This part seats a 28 kg boat or car battery on a flat floor and carries the two posts that hold the clamp above it. From its centre, the battery's foot covers 327 x 168.3 mm and must not slide or turn. Four 5/16 in flat-head floor bolts sit on a 256 x 94 mm pattern beneath the battery. The posts stand at 184 mm either way along the length. Their feet are 12.54 mm js7 across and end level with the battery's seat, and they must neither rock nor turn. A 5/16-18 flat-head screw enters each foot from below. All heads have 82 degree cones, 16.66 mm across when sharp, and none may touch the case or the floor. Each post can pull up with 1,375 N or tilt with 34 N·m. The space is 450 x 220 mm and often wet, the part is on show, and 300 are needed a year.

The battery needs a low wall all round and the posts need tight holes, so I mill one plate of 6061-T6 and polish it. At 300 a year, casting tools would not pay.

The plate is 10.5 mm thick. A pocket of 330 x 170 mm, 5 mm deep, leaves the case 0.85 to 1.5 mm a side, and a 0.8 mm chamfer leads it in. The 5.5 mm floor just holds the 82 degree countersinks, which are 4.8 mm deep. At 17.1 mm across they sink every head about 0.25 mm.

The post sockets are bored 12.5 H7 and 5 mm deep, which gives a press fit on the 12.54 mm feet. The ends swell round them, and their grip, an estimated 42 N·m of tilt, is to be tested.

An upward pull acts 56 mm outside the floor bolts: 1,375 × 56 = 77 N·m. On about 3,700 mm⁴ that makes some 155 MPa at the rim's top, against 240 MPa.

The part in CadQuery (millimetres):

```python
"""Base tray."""

import cadquery as cq

PLATE_T = 10.5
BEVEL = 2.5
BUFF_R = 1  # buffing rounds both edges of the bevel
EDGE_BREAK = 0.3
SOCKET_DEPTH = 5  # each post stands this deep in the tray
TRAY_END = [(206, 0, 90), (189.5, 55, 300), (180.5, 89.5, 6)]
SIDE_HOLLOW, SIDE_TIP = (62, 94, 400), (0, 99, 300)
HEAD_ANGLE = 82
CLEAR_D = 8.7
SINK_D = 17.1  # heads lie just under the tray's faces
POCKET_L, POCKET_W, POCKET_R = 330, 170, 3.5  # seat for the battery's case
POCKET_DEPTH = 5
POCKET_LEAD = 0.8
MOUNT_X, MOUNT_Y = 256, 94  # centres of four 5/16 in flat-head bolts, ASME B18.3
SOCKET_D, SOCKET_MOUTH_D = 12.5, 12.9  # bored H7 for the posts' feet
POST_SPAN = 368
POSTS = [(-POST_SPAN / 2, 0), (POST_SPAN / 2, 0)]
MOUNTS = [(i * MOUNT_X / 2, j * MOUNT_Y / 2) for i, j in [(-1, -1), (1, -1), (1, 1), (-1, 1)]]


def plate_outline(end):
    tip, *flank = [*end, SIDE_HOLLOW]
    back = [tip, *flank, SIDE_TIP, *[(-x, y, r) for x, y, r in reversed(flank)]]
    corners = back + [(-x, -y, r) for x, y, r in back]
    outline = cq.Sketch().polygon([(x, y) for x, y, _ in corners + corners[:1]])
    for x, y, radius in corners:
        corner = cq.selectors.NearestToPointSelector((x, y, 0))
        outline = outline.vertices(corner).fillet(radius).reset()
    return outline


def bevelled_plate(outline):
    return (
        cq.Workplane("XY")
        .placeSketch(outline)
        .extrude(PLATE_T)
        .faces(">Z")
        .edges()
        .chamfer(BEVEL)
        .edges(">>Z[-1] or >>Z[-3]")  # upper and lower edges of the bevel
        .fillet(BUFF_R)
        .faces("<Z")
        .edges()
        .chamfer(EDGE_BREAK)
    )


blank = bevelled_plate(plate_outline(TRAY_END))

# Battery pocket with its lead-in
pocket = (
    cq.Workplane("XY", origin=(0, 0, PLATE_T - POCKET_DEPTH))
    .box(POCKET_L, POCKET_W, POCKET_DEPTH, centered=(True, True, False))
    .edges("|Z")
    .fillet(POCKET_R)
)
tray = blank.cut(pocket)
rim = tray.faces(">Z").val().innerWires()[0]
tray = tray.newObject(rim.Edges()).chamfer(POCKET_LEAD)

# Mounting holes
tray = (
    tray.copyWorkplane(cq.Workplane("XY", origin=(0, 0, PLATE_T - POCKET_DEPTH)))
    .pushPoints(MOUNTS)
    .cskHole(CLEAR_D, SINK_D, HEAD_ANGLE)
)

# Post sockets, and their screw holes countersunk from below
underside = cq.Plane(origin=(0, 0, 0), xDir=(1, 0, 0), normal=(0, 0, -1))
tray = (
    tray.copyWorkplane(cq.Workplane("XY", origin=(0, 0, PLATE_T)))
    .pushPoints(POSTS)
    .cskHole(SOCKET_D, SOCKET_MOUTH_D, HEAD_ANGLE, SOCKET_DEPTH)
    .copyWorkplane(cq.Workplane(underside))
    .pushPoints(POSTS)
    .cskHole(CLEAR_D, SINK_D, HEAD_ANGLE)
)

result = tray
```
